This piece surrounds the four 51 mm propellers of a 190 g filming quadcopter and keeps them off walls and people. Measured from the craft's centre at floor level, the propellers turn at x and y = ±33.5 mm with their blades near z = 17. Standoff feet of 5.5 mm bear on it at z = 21, 25.5 mm out on both axes; at y = 48 (the tail) an antenna bracket's 7.4 mm eye does. M2 screws pass up through all five places, and flanged spacers of 5.5 mm meet the first four at z = 13; at the tail the screw's own 3.8 mm head bears on it at z = 15. At x = ±9.7, y = -57.5 it holds two hexagonal standoffs, 3.5 mm across flats, against turning; they span z = 17 to 22, with 2.9 mm necks down to z = 15. A video unit needs openings toward each propeller, 11 mm wide. The craft may hit a wall at 2 m/s. It rests on screw heads at z = 0. 2,000 are needed a year.

At 2,000 a year a mould is justified, and polycarbonate takes the wall bumps at thin sections. The ring walls are 1.1 mm thick and run from z = 13 to 21. Each bore starts at 53 mm, leaves 1 mm at the propeller tip, and flares into a rounded lip that guides the air in and stiffens the edge. That 1 mm does not outlast a bump at 2 m/s: the craft then carries 0.5 x 0.19 x 2² = 0.38 J, and to stop it within 1 mm would take 380 N on average, far more than so thin a ring resists. The ring bends in and the blades strike it, so after such a bump the craft must land at once, its motors be stopped only when it is down, and rings and blades be checked for cracks before the next flight. A wider bore does not cure this. The standoff feet begin 31.7 mm from each propeller's axis, so even a 1.1 mm ring without a lip has room for a gap of only 31.7 - 1.1 - 25.5 = 5.1 mm, and would have to resist 0.38 J / 5.1 mm = 75 N on average, still several times what such a wall bears. The lead engineer must choose: accept the landing rule and put it in the pilot's manual, or make room for wider and stiffer rings with smaller propellers or motors set further apart.

No spoke crosses a duct. Decks 1.2 mm thick join neighbouring rings and carry the post bosses; 1.3 mm curved webs close both sides and the tail, and a ribbed bridge closes the front. Its two bosses have hexagonal pockets, 3.6 mm across flats, so the standoffs cannot turn.

Four outer feet reach down to z = 7. They clear the floor at rest and catch the craft when it rocks. Notches 2 mm high face the video unit. The bores lean 1 degree and the screw holes 0.6 degree, so the piece leaves a mould that opens straight up.

The model, in CadQuery:

```python
"""Guard."""

from math import radians, sqrt, tan
import cadquery as cq

MOTOR_XY = 33.5  # 95 across the diagonal
POST_R = 25.5  # four standoffs on the craft's axes
TAIL_Y = 48
CAGE_SCREW_X, CAGE_SCREW_Y = 9.7, -57.5
M2_CLEAR = 2.2
MOTORS = {"front left": (1, -1), "rear left": (1, 1), "rear right": (-1, 1), "front right": (-1, -1)}
MOTOR_AT = [(sx * MOTOR_XY, sy * MOTOR_XY) for sx, sy in MOTORS.values()]
POSTS = [(POST_R, 0), (-POST_R, 0), (0, -POST_R), (0, POST_R)]
CAGE_SCREWS = [(CAGE_SCREW_X, CAGE_SCREW_Y), (-CAGE_SCREW_X, CAGE_SCREW_Y)]
DIAGONAL = MOTOR_XY * sqrt(2)
FOOT_Z, RING_Z, GUARD_TOP = 7, 13, 21
BORE_R, RING_WALL, LIP_R, FLARE_R = 26.5, 1.1, 30.8, 3.9
DRAFT = 1
FOOT_W, FOOT_ROOT_W, FOOT_CORNER_R, FOOT_ROOT_R = 8.6, 11.6, 2, 3
NOTCH_W, NOTCH_H = 11, 2
WEB_X, WEB_R, WEB_T, WEB_Z, WEB_HALF_ANGLE = 50.4, 31, 1.3, 16, 30
BOSS_D = 5.8
DECK_T, DECK_FROM, DECK_TO, DECK_W = 1.2, 22.6, 28.8, 17
BRIDGE_Z, BRIDGE_FRONT, BRIDGE_BACK, BRIDGE_W, BRIDGE_LIP, BRIDGE_RIB = 15, -60, -54.3, 52, 0.3, 2
CAGE_STANDOFF_AF = 3.5
CAGE_NECK_D = 2.9
CAGE_NECK_L = 2
CAGE_KEY_Z = BRIDGE_Z + CAGE_NECK_L
CAGE_KEY_PLAY = 0.1
SLOPE = tan(radians(DRAFT))


def level(z):
    return cq.Workplane("XY", origin=(0, 0, z))


def outline(corners, length):
    """A bar along x, its section a polygon from (y, z, corner radius)."""
    bar = cq.Workplane("YZ").polyline([c[:2] for c in corners]).close().extrude(length)
    for y, z, radius in corners:
        if radius:
            bar = bar.edges(cq.selectors.NearestToPointSelector((length / 2, y, z))).fillet(radius)
    return bar


def both_sides(half):
    return half + [(-x, y, r) for x, y, r in reversed(half) if x]


def turned(profile, angle=360):
    """A solid of revolution about z from (radius, z)."""
    return cq.Workplane("XZ").polyline(profile).close().revolve(angle, (0, 0, 0), (0, 1, 0))


def bore_radius(z):
    return BORE_R + (z - RING_Z) * SLOPE


def duct_air(bottom=FOOT_Z - 1, top=GUARD_TOP + 2):
    """The flared passage through one ring."""
    throat_z = GUARD_TOP - FLARE_R
    mouth_r = bore_radius(throat_z) + FLARE_R
    return (
        cq.Workplane("XZ")
        .moveTo(mouth_r, GUARD_TOP)
        .lineTo(mouth_r - 1, top)
        .lineTo(0, top)
        .lineTo(0, bottom)
        .lineTo(bore_radius(bottom), bottom)
        .lineTo(bore_radius(throat_z), throat_z)
        .tangentArcPoint((mouth_r, GUARD_TOP), relative=False)
        .close()
        .revolve(360, (0, 0, 0), (0, 1, 0))
    )


UNDER_FOOT = both_sides([(FOOT_W / 2, FOOT_Z, FOOT_CORNER_R), (FOOT_ROOT_W / 2, RING_Z, FOOT_ROOT_R), (LIP_R, RING_Z, 0), (LIP_R, 0, 0)])
NOTCH = both_sides([(NOTCH_W / 2 + 0.2, RING_Z - 1, 0), (NOTCH_W / 2, RING_Z + NOTCH_H, 0.5)])


def ring_blank():
    """One ring before its passage is cut, with the foot toward +x and the notch toward -x."""
    throat_z, lip_z = GUARD_TOP - FLARE_R, GUARD_TOP - RING_WALL
    ring = (
        cq.Workplane("XZ")
        .moveTo(LIP_R - 0.3, lip_z)
        .lineTo(LIP_R, lip_z + 0.3)
        .lineTo(LIP_R, GUARD_TOP)
        .lineTo(0, GUARD_TOP)
        .lineTo(0, FOOT_Z)
        .lineTo(bore_radius(FOOT_Z) + RING_WALL, FOOT_Z)
        .lineTo(bore_radius(throat_z) + RING_WALL, throat_z)
        .tangentArcPoint((LIP_R - 0.3, lip_z), relative=False)
        .close()
        .revolve(360, (0, 0, 0), (0, 1, 0))
    )
    behind = cq.Workplane("XY").box(LIP_R, 2 * LIP_R, RING_Z, centered=(False, True, False)).translate((-LIP_R, 0, 0))
    return ring.cut(outline(UNDER_FOOT, LIP_R)).cut(behind).cut(outline(NOTCH, -LIP_R))


def guard_boss(bottom):
    return turned([(0, bottom), (BOSS_D / 2 - (GUARD_TOP - bottom) * SLOPE, bottom), (BOSS_D / 2, GUARD_TOP), (0, GUARD_TOP)])


def guard_web():
    """The hollow-curved wall that ties two rings together, across +x."""
    lean = (GUARD_TOP - WEB_Z) * SLOPE
    web = turned(
        [(WEB_R + lean, WEB_Z), (WEB_R + WEB_T - lean, WEB_Z), (WEB_R + WEB_T, GUARD_TOP), (WEB_R, GUARD_TOP)],
        2 * WEB_HALF_ANGLE,
    )
    return web.rotate((0, 0, 0), (0, 0, 1), 180 - WEB_HALF_ANGLE).translate((WEB_X + WEB_R, 0, 0))


def make_guard():
    ring = ring_blank().translate((DIAGONAL, 0, 0)).rotate((0, 0, 0), (0, 0, 1), 45)
    guard = ring
    for angle in (90, 180, 270):
        guard = guard.union(ring.rotate((0, 0, 0), (0, 0, 1), angle))

    web = guard_web()
    for angle in (0, 90, 180):  # both sides and the tail
        guard = guard.union(web.rotate((0, 0, 0), (0, 0, 1), angle))

    # decks between the rings, and the front bridge
    decks = (
        level(GUARD_TOP)
        .polarArray((DECK_FROM + DECK_TO) / 2, 0, 360, 4)
        .rect(DECK_TO - DECK_FROM, DECK_W)
        .extrude(-DECK_T, taper=DRAFT)
    )
    bridge = (
        level(GUARD_TOP)
        .center(0, (BRIDGE_FRONT + BRIDGE_BACK) / 2)
        .rect(BRIDGE_W, BRIDGE_BACK - BRIDGE_FRONT)
        .extrude(-DECK_T, taper=DRAFT)
    )
    deck_walls = (
        level(GUARD_TOP)
        .polarArray(DECK_TO - WEB_T / 2 - 0.1, 0, 360, 4)
        .rect(WEB_T, DECK_W)
        .extrude(RING_Z - GUARD_TOP, taper=0.6)
    )
    bridge_wall = (
        level(GUARD_TOP)
        .center(0, BRIDGE_FRONT + BRIDGE_LIP + WEB_T / 2)
        .rect(BRIDGE_W, WEB_T)
        .extrude(BRIDGE_Z - GUARD_TOP, taper=DRAFT)
    )
    bridge_rib = (
        level(GUARD_TOP)
        .center(0, CAGE_SCREW_Y + 0.5)
        .rect(BRIDGE_RIB, 4)
        .extrude(BRIDGE_Z - GUARD_TOP, taper=DRAFT)
    )
    guard = guard.union(decks).union(bridge).union(deck_walls).union(bridge_wall).union(bridge_rib)

    for x, y in POSTS:
        guard = guard.union(guard_boss(RING_Z).translate((x, y, 0)))
    for x, y in CAGE_SCREWS + [(0, TAIL_Y)]:
        guard = guard.union(guard_boss(BRIDGE_Z).translate((x, y, 0)))

    air = duct_air()
    for x, y in MOTOR_AT:
        guard = guard.cut(air.translate((x, y, 0)))

    # pockets that key the cage standoffs
    key_depth = GUARD_TOP - CAGE_KEY_Z
    mouth_af = CAGE_STANDOFF_AF + CAGE_KEY_PLAY + 2 * key_depth * tan(radians(0.6))
    pockets = (
        level(GUARD_TOP)
        .pushPoints(CAGE_SCREWS)
        .polygon(6, mouth_af * 2 / sqrt(3))
        .extrude(-key_depth, taper=0.6)
    )
    necks = (
        level(CAGE_KEY_Z)
        .pushPoints(CAGE_SCREWS)
        .circle((CAGE_NECK_D + CAGE_KEY_PLAY) / 2)
        .extrude(-CAGE_NECK_L)
    )
    guard = guard.cut(pockets).cut(necks)

    screw_r = M2_CLEAR / 2
    screw_hole = turned([
        (0, RING_Z),
        (screw_r + (GUARD_TOP - RING_Z) * tan(radians(0.6)), RING_Z),
        (screw_r, GUARD_TOP),
        (0, GUARD_TOP),
    ])
    for x, y in POSTS + [(0, TAIL_Y)]:
        guard = guard.cut(screw_hole.translate((x, y, 0)))
    return guard


result = make_guard()
```
